- Outer sleeve of a push-pull fibre plug. Fingers push it to plug in and pull it to release.
- Positions from the plug's nose, x = 0, with the sleeve forward.
- Adapter opening: takes a body 8.9 × 7.3 mm, ±0.1, with a key on the underside 1.7 mm wide and 0.85 mm proud.
- Adapter catches: one each side, up to 5.4 mm high, hooked at x = 5.4 behind ridges on the inner housing. A 2.0 mm pull must lift them clear.
- Inner housing: nose 5.5 × 5.6 mm; ridges 6.75 mm across and 3.9 mm high, x = 4.4 to 5.4; body 6.8 × 5.6 mm from x = 8.3 to 17.5. Side tabs are 7.7 mm across and 2.3 mm high, with a ramp from x = 8.3 and a square back at x = 10.0. It enters from behind.
- A boot 6.0 mm across lies behind x = 17.9.
- 400,000 a year, moulded without PEI or unfilled PBT.

Everything turns on the 2.0 mm stroke. Side windows begin at x = 2.4, so their front edges meet the ridges after exactly that travel and then draw the plug out. Further back, the window edges at x = 10.0 rest on the tabs and push the plug in.

Above and below each front window runs a ramp. It climbs from 6.7 to 8.9 mm across, stays level from x = 2.0 to 3.4, and falls again. Going in, it spreads the catches. Pulled back, its level part lies beside the ridges and holds the catches clear.

The sleeve is 25 mm long and moulded in flame-retardant PA6, which lets the sides flex over the tabs. Two cores form the bore, with 0.2 mm of play on the housing and 0.5° of draft, which also makes room for the boot. The mould halves form windows, ramps and seven finger ribs on the waist. The wall is about 0.45 mm at the waist and 0.4 mm at the front lip. The key's front corners are rounded to find the slot.

The model, in FreeCAD:

```python
"""SC grip."""

import math
import FreeCAD as App
import Part
from FreeCAD import Vector

DRAFT = 0.5
SLOPE = math.tan(math.radians(DRAFT))
SLIDE_PLAY = 0.2
SC_CATCH = 5.4
SC_INNER_H = 5.6
SC_INNER_CORNER = 0.5
SC_NOSE_W = 5.5
SC_INNER_W = 6.8
SC_SHOULDER = 8.3
SC_RIDGE_L = 1.0
SC_TAB_H = 2.3
SC_TAB = (SC_SHOULDER, 9.5, 10.0)
SC_GRIP_W, SC_GRIP_H, SC_GRIP_L, SC_GRIP_TRAVEL = 8.9, 7.3, 25.0, 2.0
SC_FULL, SC_WAIST, SC_LEAD = (SC_GRIP_W, SC_GRIP_H, 0.35), (8.35, 7.05, 0.55), (8.2, 6.7, 0.35)
SC_GRIP_STATIONS = [(0, *SC_LEAD), (0.7, *SC_FULL), (13.3, *SC_FULL), (14.0, *SC_WAIST),
                    (21.3, *SC_WAIST), (22.6, *SC_FULL), (SC_GRIP_L, *SC_FULL)]
SC_RIB, SC_RIB_FIRST, SC_RIB_PITCH, SC_RIB_W, SC_RIBS = (8.75, SC_GRIP_H, 0.95), 15.3, 0.85, 0.5, 7
SC_KEY_W, SC_KEY_H, SC_KEY_NOSE_R, SC_KEY = 1.7, 0.85, 0.7, (5.3, 10.0)  # on the underside
SC_WINDOW_FRONT = SC_CATCH - SC_RIDGE_L - SC_GRIP_TRAVEL
SC_WINDOW_H, SC_WINDOW_END, SC_RAMP_H = 4.1, 8.1, 5.4
SC_CHANNEL_W, SC_RAMP = 6.7, (2.0, SC_CATCH - SC_GRIP_TRAVEL, SC_CATCH)  # the adapter's catches ride up, over and down


def both_sides(h, *corners):
    """A prism of height h about XY, its outline from (x, width) corners, symmetric about X."""
    outline = [(x, w / 2) for x, w in corners] + [(x, -w / 2) for x, w in corners[::-1]]
    points = [Vector(x, y, -h / 2) for x, y in outline]
    return Part.Face(Part.makePolygon(points + points[:1])).extrude(Vector(0, 0, h))


def crowned(x, w, h, corner):
    """A section with chamfered corners; top and bottom fall away from the parting by the draft."""
    top = h / 2 - (w / 2 - corner) * SLOPE
    side = [(w / 2 - corner, top), (w / 2, top - corner), (w / 2, corner - top), (w / 2 - corner, -top)]
    outline = [(0, h / 2), *side, (0, -h / 2), *[(-y, -z) for y, z in side]]
    points = [Vector(x, y, z) for y, z in outline]
    return Part.makePolygon(points + points[:1])


def cross_window(span, h):
    """A window through both side walls."""
    return Part.makeBox(span[1] - span[0], 2 * SC_GRIP_W, h, Vector(span[0], -SC_GRIP_W, -h / 2))


def flared(start, end, w, h, corner):
    """A prism along X with chamfered corners that widens by the draft, rounded where its sides part."""
    y, z = w / 2, h / 2
    outline = [(y, corner - z), (y, z - corner), (y - corner, z), (corner - y, z),
               (-y, z - corner), (-y, corner - z), (corner - y, -z), (y - corner, -z)]
    points = [Vector(start, *point) for point in outline]
    along = Vector(end - start, 0, 0)
    core = Part.Face(Part.makePolygon(points + points[:1])).extrude(along)
    flare = []
    for p, q in zip(points, points[1:] + points[:1]):
        outward = (q - p).cross(Vector(1, 0, 0)).normalize() * (abs(end - start) * SLOPE)
        fin = Part.Face(Part.makePolygon([p, p + along, p + along + outward, p]))
        flare.append(fin.extrude(q - p))
        flare.append(fin.revolve(p, Vector(-1, 0, 0), 45))
    return core.multiFuse(flare).removeSplitter()


def sc_grip_room():
    """A throat that guides the inner housing's nose, and the wider bore behind it."""
    throat, bore = [flared(start, end, w + SLIDE_PLAY, SC_INNER_H + SLIDE_PLAY, SC_INNER_CORNER)
                    for start, end, w in ((SC_RAMP[2], 0, SC_NOSE_W), (SC_RAMP[2], SC_GRIP_L, SC_INNER_W))]
    return throat.fuse(bore)


up, over, down = SC_RAMP
grip = Part.makeLoft([crowned(*station) for station in SC_GRIP_STATIONS], True, True)
ribs = [Part.Face(crowned(SC_RIB_FIRST + k * SC_RIB_PITCH, *SC_RIB)).extrude(Vector(SC_RIB_W, 0, 0))
        for k in range(SC_RIBS)]

key = Part.makeBox(SC_KEY[1] - SC_KEY[0], SC_KEY_W, 1.5 * SC_KEY_H,
                   Vector(SC_KEY[0], -SC_KEY_W / 2, -SC_GRIP_H / 2 - SC_KEY_H))
nose = [e for e in key.Edges if e.BoundBox.XMax < SC_KEY[0] + 0.01 and e.BoundBox.YLength < 0.01]
key = key.makeFillet(SC_KEY_NOSE_R, nose)
grip = grip.multiFuse(ribs + [key])

# ramps that spread the adapter's catches, going in and coming out
ramps = both_sides(SC_RAMP_H, (0, 2 * SC_GRIP_W), (down, 2 * SC_GRIP_W)).cut(
    both_sides(SC_RAMP_H, (0, SC_CHANNEL_W), (up, SC_GRIP_W), (up, 2 * SC_GRIP_W), (over, 2 * SC_GRIP_W),
               (over, SC_GRIP_W), (down, SC_CHANNEL_W)))
# channel between the ramps
channel = both_sides(SC_WINDOW_H, (0, 2 * SC_GRIP_W), (SC_WINDOW_FRONT, 2 * SC_GRIP_W)).cut(
    both_sides(SC_WINDOW_H, (0, SC_CHANNEL_W), (SC_WINDOW_FRONT, SC_CHANNEL_W)))

result = (
    grip.cut(ramps)
    .cut(channel)
    .cut(cross_window((SC_WINDOW_FRONT, down), SC_WINDOW_H))
    .cut(cross_window((down, SC_WINDOW_END), SC_RAMP_H))
    .cut(cross_window((SC_WINDOW_END, SC_TAB[2]), SC_TAB_H + SLIDE_PLAY))
    .cut(sc_grip_room())
    .removeSplitter()
)
Part.show(result)
```
